This housing ends a helicopter's tail boom and turns the drive through 90 degrees to the tail rotor. Datum: the point where both axes meet, x forward along the boom, y along the rotor shaft, z up.

- The boom's end plug, 38.06 mm across, must stop at x = 24 to set the gear mesh. M4 screws enter it from both sides at x = 34.
- The mitre gears are 27 mm across. The rotor shaft's 688 bearing (8 × 16 × 5) lies from y = −14.5 to −19.5. Shaft and gear go in from +y, where a round cover 43 mm across closes the case at y = 21.5 with a 29.96 mm spigot and four M3 screws on an 18.2 mm radius. The cover holds the shaft's second 688 bearing, from y = 24 to 29.
- A bellcrank 16 mm high pivots on a vertical M3 screw at x = 35, y = −32.
- A servo mount, clamped to the boom, meets the case at z = −21.5 and takes two M3 screws from below at x = 32, y ±17.

The rotor pushes with up to 29 N, 82 mm out on −y, at 6,120 rpm. Keep grease in and spray out. 100 a year.

Gear mesh, bearing and boom all refer to one point, so I mill the case from a single piece of 6061 and bore it from two directions.

From +y a 30 mm bore takes the gears and the cover's spigot, and ends at the bearing seat. A 2 mm lip with a 13 mm hole holds the bearing on the far side. From the front a 38.1 mm socket, 30 mm deep, takes the boom. Its floor at x = 24 is the plug's stop, so the mesh needs no shims there. A 28 mm bore joins the two spaces.

The body is 43 mm square, which leaves about 2.4 mm round the socket. The socket's mouth is milled to a 42 mm round with almost 2 mm of wall, and the rear corners have 16 mm radii, to save weight. Two ears, 4.5 mm thick, carry the bellcrank's pivot at both ends; the upper one is tapped. The case is anodised.

The part in CadQuery (millimetres):

```python
"""Tail case. About the tail shaft (y); the boom enters along x."""

import math
import cadquery as cq

SIDES = (1, -1)

PITCH = {3: 0.5, 4: 0.7, 5: 0.8, 6: 1, 8: 1.25}  # ISO metric coarse
CLEAR = {3: 3.4, 4: 4.5, 5: 5.5, 6: 6.6}
BEARING = {"688": (8, 16, 5), "6800": (10, 19, 5), "6801": (12, 21, 5), "6000": (10, 26, 8), "6001": (12, 28, 8),
           "6002": (15, 32, 9), "6807": (35, 47, 7)}  # bore, outside, width
SEAT = {size: outside - 0.015 for size, (_, outside, _) in BEARING.items()}  # N7, for a pressed ring
MITRE_BACK = 24
BALL_HALF = 4
EYE_LINK = 36
BOOM_D = 38
PLUG_SCREW = 10
CASE_HALF, CASE_BLOCK, CASE_SOCKET, CASE_ROOM, CASE_SEAT, COVER_BOLT_R = 21.5, 40, 54, 30, 14.5, 18.2
TAIL_Y = -82
TAIL_PITCH = 8
TAIL_FLAT = 10
TAIL_ARM = TAIL_FLAT + BALL_HALF
YOKE_Z = TAIL_ARM * math.sin(math.radians(TAIL_PITCH)) + EYE_LINK
YOKE_T = 7
YOKE_BOSS = 1.5
RING_PINS = 7
RING_Y = TAIL_Y + YOKE_Z + YOKE_T / 2 + YOKE_BOSS + RING_PINS
CRANK_PIVOT = (35, RING_Y)
CRANK_HUB = 16
EAR_T = 4.5
MOUNT_TAB_SCREWS = [(32, s * 17) for s in SIDES]


def tap(d, depth):
    """Blind tapped hole: the thread, three pitches of core hole and the drill's point."""
    core, floor = d - PITCH[d], depth + 3 * PITCH[d]
    return (
        cq.Workplane("XZ")
        .polyline([(0, -floor - 0.18 * core), (core / 2, -floor), (core / 2, -depth), (d / 2, -depth), (d / 2, 0), (0, 0)])
        .close()
        .revolve(360, (0, 0), (0, 1))
        .val()
    )


BOOM_SOCKET = BOOM_D + 0.1
LEAD = 0.5

h = CASE_HALF
cover_face = cq.Workplane("ZX", origin=(0, h, 0))
boom_face = cq.Workplane("YZ", origin=(CASE_SOCKET, 0, 0))
mount_face = cq.Workplane(cq.Plane(origin=(0, 0, -h), xDir=(1, 0, 0), normal=(0, 0, -1)))

case = (
    cq.Workplane("XY", origin=(-h, 0, 0))
    .box(h + CASE_BLOCK, 2 * h, 2 * h, centered=(False, True, True))
    .edges("|Y and <X")
    .fillet(16)
)
case = case.union(cq.Workplane("YZ", origin=(CASE_BLOCK, 0, 0)).circle(h - 0.5).extrude(CASE_SOCKET - CASE_BLOCK))

for s in SIDES:  # ears for the bellcrank
    ear = cq.Workplane("XY").box(2 * EAR_T, -h - (RING_Y - 4), EAR_T, centered=(True, False, True))
    case = case.union(ear.translate((CRANK_PIVOT[0], RING_Y - 4, s * (CRANK_HUB + EAR_T) / 2)))
case = (
    case
    .copyWorkplane(cq.Workplane("XY", origin=(*CRANK_PIVOT, CRANK_HUB / 2 + EAR_T)))
    .hole(3, EAR_T)
    .copyWorkplane(cq.Workplane("XY", origin=(*CRANK_PIVOT, -CRANK_HUB / 2)))
    .hole(CLEAR[3], EAR_T)
)

# room, bearing seat and shaft hole
case = (
    case
    .copyWorkplane(cover_face)
    .hole(CASE_ROOM, h + CASE_SEAT)
    .faces(">Y")
    .edges(cq.selectors.RadiusNthSelector(0))
    .chamfer(LEAD)
    .copyWorkplane(cover_face)
    .hole(SEAT["688"], h + CASE_SEAT + BEARING["688"][2])
    .copyWorkplane(cover_face)
    .hole(13, 2 * h)
)

# boom socket
case = (
    case
    .copyWorkplane(boom_face)
    .hole(BOOM_SOCKET, CASE_SOCKET - MITRE_BACK)
    .faces(">X")
    .edges(cq.selectors.RadiusNthSelector(0))
    .chamfer(LEAD)
    .copyWorkplane(boom_face)
    .hole(28, CASE_SOCKET - 5)
)

# screws
thread = tap(3, 7)
case = (
    case
    .copyWorkplane(cover_face)
    .polarArray(COVER_BOLT_R, 45, 360, 4)
    .cutEach(lambda loc: thread.moved(loc), True)
    .copyWorkplane(cover_face)
    .pushPoints([(0, MITRE_BACK + PLUG_SCREW)])
    .hole(CLEAR[4], 2 * h)
    .copyWorkplane(mount_face)
    .pushPoints(MOUNT_TAB_SCREWS)
    .cutEach(lambda loc: thread.moved(loc), True)
)

result = case
```
